Needed: the end fitting that holds a rubber bush in a tubular suspension arm, 2,400 a year.

- The bush is pressed in. Its outer shell is 34.0 mm in diameter and 39.6 mm long. Its inner sleeve, 24 mm in diameter and 43.6 mm long, is clamped by an M12 bolt.
- Two fixed plates stand 44 mm apart, one on each side of the bush. The fitting swings ±10° between them and must not rub, even when the rubber gives along the bolt.
- The arm is S355 tube, 34 mm in diameter with an 8 mm wall. It is welded on square to the bolt, its end notched to suit.
- Braking pulls or pushes along the tube with 10.5 kN and adds 4 kN along the bolt.
- The place is open to water and road salt.

This is a plain ring, turned and bored from S355 bar so that it welds to the tube without a change of steel. Against the salt the welded arm is painted, with the bore masked, before the bush goes in.

The bore is 33.94 mm, a press fit of 0.06 mm on the bush's shell, with 0.5 mm chamfers at both ends to start the bush. The weld can pull so thin a ring out of round by as much as the fit, so it is bored to 33 mm at first, and to 33.94 mm only when it is on the arm. An outside of 44 mm leaves a wall of 5 mm. Pulled by 10.5 kN, the two walls have 2 × 5 × 40 = 400 mm², which makes 26 MPa. The wall is therefore there for the weld and the press fit more than for the pull.

The ring is 40 mm long. It covers the whole shell, and leaves 1.8 mm to each plate once the bolt has drawn them onto the sleeve. With an ordinary bush that is too little: some 3 mm of rubber round the sleeve, with a shear modulus of 1 MPa, gives about 3.6 mm under the 4 kN, and the ring would rub. The bush's designer is therefore asked for at least 3 kN/mm along the bolt, which the same 3 mm reaches in hard rubber with a shear modulus of 2.7 MPa. It then gives 1.3 mm, and 0.5 mm is left for a ring or a bush that sits a little off its place. Such rubber also resists the swing more, with some 94 N m at 10° where the ordinary bush has 35, and the designer of the suspension's springs is told so. The ring has no flange or flat, so it can go on the tube either way round.

The part in CadQuery (millimetres):

```python
"""Bush eye."""

import cadquery as cq

EYE_W = 44
EYE_D = 44
BUSH_D = 34  # the bush needs 3 kN/mm or more along the bolt, or the eye rubs on the plates
SIDE_VIEW = "XZ"  # (x, z)


def bush_eye_section():
    bore, outer, half = BUSH_D / 2 - 0.03, EYE_D / 2, EYE_W / 2 - 2
    return [(bore + 0.5, -half), (outer, -half), (outer, half), (bore + 0.5, half), (bore, half - 0.5), (bore, 0.5 - half)]


corners = bush_eye_section()

result = cq.Workplane(SIDE_VIEW).polyline(corners).close().revolve(360, (0, 0), (0, 1))
```
